The front bearing of a servo motor, a 6202 with a 35 mm outer ring, must not move when the shaft is pushed inward with 74 N, and this part holds its outer ring from behind. The bearing sits in a 42 mm boss on the flange, its ring 0.02 to 0.07 mm proud of the boss's face; three M3 screws come through 8 mm lobes of the boss from the front on a 22.5 mm radius at 0, 120 and 240 degrees and end 3 mm behind that face. A 20 mm shaft turns in the middle, the potted winding begins 3.8 mm behind the face, the rotor is already behind the part when the screws go in but the stator is not, so that the part can be reached from the side, and 6,000 are needed a year.

Loose nuts have no room: an M3 nut is 2.4 mm high, and of the screws' 3 mm it would leave 0.6 mm for a plate. So the part has to be its own nut. It is a 3 mm plate of S355 with three tapped M3 holes. The screws fill the full thickness and end flush, and 0.8 mm remains to the winding.

The plate is a 42 mm disc, as large as the boss, with 9 mm ears round the screws. Its 30 mm bore bears on the outer ring only and clears the shaft by 5 mm all round.

The ring stands slightly proud, so tightening springs the plate by up to 0.07 mm until it lies on the boss. That clamps the ring without play, and the boss stops the screws from bending the plate further.

A compound die blanks outline and bore in one stroke. The holes are drilled and tapped in a jig, and the plate is zinc plated.

The model, in CadQuery:

```python
"""Bearing keeper."""

import math
import cadquery as cq

M3 = 3
KEEPER_D, KEEPER_BORE, KEEPER_T, KEEPER_R, KEEPER_EAR_D = 42, 30, 3, 22.5, 9


def polar(r, degrees):
    return r * math.cos(math.radians(degrees)), r * math.sin(math.radians(degrees))


KEEPER_SCREWS = [polar(KEEPER_R, a) for a in (0, 120, 240)]


def eared_disc(d, bore, ear_d, ears, t):
    return (
        cq.Workplane("XY")
        .circle(d / 2)
        .extrude(t)
        .pushPoints(ears)
        .circle(ear_d / 2)
        .extrude(t)
        .edges("|Z")
        .filter(lambda e: abs(math.hypot(e.Center().x, e.Center().y) - d / 2) < 0.01 and abs(e.Center().y) > 0.01)
        .fillet(2)
        .faces(">Z")
        .workplane(origin=(0, 0, 0))
        .hole(bore)
    )


keeper = (
    eared_disc(KEEPER_D, KEEPER_BORE, KEEPER_EAR_D, KEEPER_SCREWS, KEEPER_T)
    .faces(">Z")
    .workplane(origin=(0, 0, 0))
    .pushPoints(KEEPER_SCREWS)
    .hole(M3)
)

result = keeper
```
